Design the arm that carries one rotor of a delivery drone.
- Inner end: a split clamp with a 22.15 mm bore, 36 mm deep. Outer end: a motor pod with a 22.1 mm bore, 26 mm deep, bonded. The two stops are 276 mm apart.
- M3 locking screws enter from above, 24 mm from the inner stop, and from below, 5.5 mm from the outer stop.
- The rotor's axis is 26 mm beyond the outer stop. Full thrust is 30 N upward, and pod, motor and propeller weigh about 0.3 kg.
- The rotor turns at 61 to 97 rev/s in flight. The arm must not resonate there.
- Two 16 AWG wires, four signal wires and a thin coaxial cable pass from end to end.
- Used outdoors in rain; carbon fibre is not available.
- 400 a year.

A round tube fits both bores and carries the wires inside. I use 7075, 22 mm outside with a 0.7 mm wall, sawn to 276 mm.

Bending hardly matters. At the clamp's mouth, 30 N × 266 mm over 242 mm³ is 33 MPa. The wall is set by vibration: √(3EI/mL³)/2π with 0.3 kg at 266 mm gives about 51 Hz, below the slowest flight speed of 61. A 1 mm wall would be 37 % stiffer and ring at about 59 Hz, too close. So the thinner tube is the better one here, and the figure should be confirmed with a tap test.

Two 3.1 mm holes take the locking screws, each through one wall only and on opposite sides. A jig sets their distance and their half turn, which also sets the pod level. Both holes lie inside the clamped or bonded lengths, away from the highest bending stress.

The model, in FreeCAD:

```python
"""Middle arm."""

import FreeCAD as App
import Part
from FreeCAD import Vector

ARM_D = 22
ARM_WALL = 0.7
MIDDLE_REACH = 324
TUBE_STOP = 22
SOCKET_LOCK = 46
POD_STOP = 26
POD_LOCK = 31.5
X = Vector(1, 0, 0)
Z = Vector(0, 0, 1)


def arm_length(reach):
    return reach - TUBE_STOP - POD_STOP


def arm_holes(reach, roll):
    """Place along the tube and outward direction of its two locking holes."""
    return [(SOCKET_LOCK - TUBE_STOP, Z), (reach - TUBE_STOP - POD_LOCK, App.Rotation(X, roll).multVec(Z))]


reach = MIDDLE_REACH
roll = 180

length = arm_length(reach)
outer = Part.makeCylinder(ARM_D / 2, length, Vector(0, 0, 0), X)
inner = Part.makeCylinder(ARM_D / 2 - ARM_WALL, length, Vector(0, 0, 0), X)
tube = outer.cut(inner)
# Turn the seam to the side, clear of the locking holes
tube.rotate(Vector(0, 0, 0), X, 90)

for x, way in arm_holes(reach, roll):
    tube = tube.cut(Part.makeCylinder(3.1 / 2, ARM_D, Vector(x, 0, 0), way))

result = tube
Part.show(result)
```
